The angle of a stair climber's tracks is set by a telescopic strut. Design its sliding member.

All lengths run along the strut from its lower pivot.
- Outer tube: 31 × 21 mm inside, from 15 to 226. A lug fills its foot up to 32, and your part rests on it when closed.
- Top: an eye tube, 28 mm outside, lies across the strut, parallel to the 31 mm side. Its axis must lock at 241.4, 274.2, 295.5, 319.1, 344.2, 370.5 and 397.5.
- Lock: a 9.9 mm pin enters through the outer tube's rear wall at 208.
- Stop: an M5 screw enters through the front wall at 214, and must end the travel at full length.

The strut carries up to 3.8 kN in compression. Both tubes are painted. One per machine, 600 a year.

Box tube of 30 × 20 × 2 mm slides in the outer tube with 0.5 mm a side, enough for paint on both. It is S235, sawn to 199 mm, so that it stands on the lug when closed. A milled saddle, 4 mm deep, seats the eye for welding. Weld it along the front and rear walls only, whose edges lie 5 mm above the outer tube when closed. On the narrow sides the eye comes within 241.4 − 14 − 226 = 1.4 mm of the outer tube's rim, and a bead there would keep the strut from closing and the pin from its first hole.

Seven 10.5 mm holes in the rear wall give the settings. The closest two are 21 mm apart, with about 11 mm of metal between them. The pin presses on one 2 mm wall: 3,800 / (2 × 9.9) = 192 MPa, below the yield of 235, so I wouldn't go thinner.

The front wall has a slot for the stop screw, 6.5 mm wide and 161 mm long, which allows the 156 mm of travel. Holes and slot lie in opposite walls, so neither cuts into the other. At full length 226 − (32 + 156) = 38 mm of the tube stay inside the outer one.

The part in CadQuery (millimetres):

```python
"""Stay inner."""

from math import cos, hypot, radians, sin
import cadquery as cq

WALL = 2  # tubes
DRIVE_Y, DRIVE_Z, FOLD = 100, 48, 35
TIE_Z = (150, 542)
STAY_Y = 37
STAY_Z = 357
STAY_LUG_TOP = 32
INNER_W = 30
INNER_D = 20
EYE_D = 28
STAY_SETTINGS = (0, 10, 15, 20, 25, 30, FOLD)  # setting and slope add up to 45 degrees: 10 for the steepest stair, the wide ones for shallow steps
STAY_PIN_AT = 208
STAY_PIN_D = 10
STAY_STOP_AT = 214


def box_section(w, h, length, wall=WALL, r=2.5):
    outer = cq.Workplane("XY").rect(w, h).extrude(length).edges("|Z").fillet(r)
    inner = cq.Workplane("XY").rect(w - 2 * wall, h - 2 * wall).extrude(length).edges("|Z").fillet(r - wall)
    return outer.cut(inner)


def polar(r, angle, centre=(0, 0)):
    return (centre[0] + r * cos(radians(angle)), centre[1] + r * sin(radians(angle)))


def stay_reach(fold):
    """Length of the stay with the tracks opened by that angle."""
    y, z = polar(TIE_Z[1], 90 - fold, (DRIVE_Y - STAY_Y, DRIVE_Z - STAY_Z))
    return hypot(y, z)


STAY_L = stay_reach(0)
STAY_STROKE = stay_reach(FOLD) - STAY_L
STAY_INNER_TO = STAY_L - EYE_D / 2 + 4
STAY_INNER_HOLES = [(0, STAY_PIN_AT - stay_reach(fold) + STAY_L) for fold in STAY_SETTINGS]


def stay_slot():
    return (
        cq.Workplane("XZ")
        .center(0, STAY_STOP_AT - STAY_STROKE / 2)
        .slot2D(STAY_STROKE - 1.5 + 6.5, 6.5, 90)
    )


eye = cq.Workplane("YZ", origin=(0, 0, STAY_L)).circle(EYE_D / 2).extrude(INNER_W, both=True)
pin_holes = (
    cq.Workplane("XZ", origin=(0, INNER_D / 2, 0))
    .pushPoints(STAY_INNER_HOLES)
    .circle((STAY_PIN_D + 0.5) / 2)
    .extrude(WALL + 1)
)

result = (
    box_section(INNER_W, INNER_D, STAY_INNER_TO - STAY_LUG_TOP)
    .translate((0, 0, STAY_LUG_TOP))
    .cut(eye)
    .cut(stay_slot().extrude(INNER_D))
    .cut(pin_holes)
)
```
